An M1.6 screw holds a resin bracket on a metal post, and the resin would creep under its 250 N. Design what goes between the screw's head and the post, so that the resin carries none of that force.

Heights are from the bracket's underside. The bracket is 3.4 mm thick there, with a 3.8 mm hole and 6.8 mm of flat round it. The post, 3.6 mm in diameter, enters the hole from below and ends at 1 mm; its flat end runs from 1.85 to 3 mm in diameter. The screw's head is 3.2 mm across. Nothing else holds the bracket up here: its underside is 0.4 mm clear of the deck below.

The bracket holds a boom and may pull up or down with 18 N at this point. Your part stays in the bracket when the screw is out. Keep it light. Two per model, 48 a year.

The force has to run through metal from head to post, so this is a flanged bush, turned from 6061-T6 aluminium in one chucking. Aluminium is a third of the weight of brass and strong enough. The seat, between the 2 mm bore and the 3 mm edge of the chamfer, has 3.9 mm²: 250 / 3.9 = 64 MPa, against about 240 at yield.

The body is 3.6 mm in diameter and reaches 2.4 mm down the hole to the post's end. It is glued in, so it stays with the bracket. A 0.3 mm chamfer at the lower end leads it in and matches the post's seat.

The flange, 5 mm across and 0.6 mm thick, lies on the bracket. When the boom pulls up with 18 N, the flange presses on 8.3 mm² of resin, about 2 MPa. A downward pull goes through the glue round the body, at less than 1 MPa.

The part in CadQuery (millimetres):

```python
"""Boom sleeve. Glued in the bracket's lug, it is the screw's captive washer, and leads the clamping force straight down to the post."""

import cadquery as cq

LEAD_IN = 0.3
CAP_HOLE_D = 2
LUG_H = 3.4
DOWEL_D = 3.6
DOWEL_H = 1
BRIM_D, BRIM_T = 5, 0.6  # the sleeve's flange, which lies on the lug


def boom_sleeve_profile():
    """From the seat up to the flange's rim; z = 0 is the flange's underside."""
    seat_z = DOWEL_H - LUG_H
    return [(DOWEL_D / 2 - LEAD_IN, seat_z), (DOWEL_D / 2, seat_z + LEAD_IN), (DOWEL_D / 2, 0), (BRIM_D / 2, 0), (BRIM_D / 2, BRIM_T)]


profile = boom_sleeve_profile()
result = (
    cq.Workplane("XZ")
    .polyline([(CAP_HOLE_D / 2, profile[0][1]), *profile, (CAP_HOLE_D / 2, BRIM_T)])
    .close()
    .revolve(360, (0, 0, 0), (0, 1, 0))
)
```
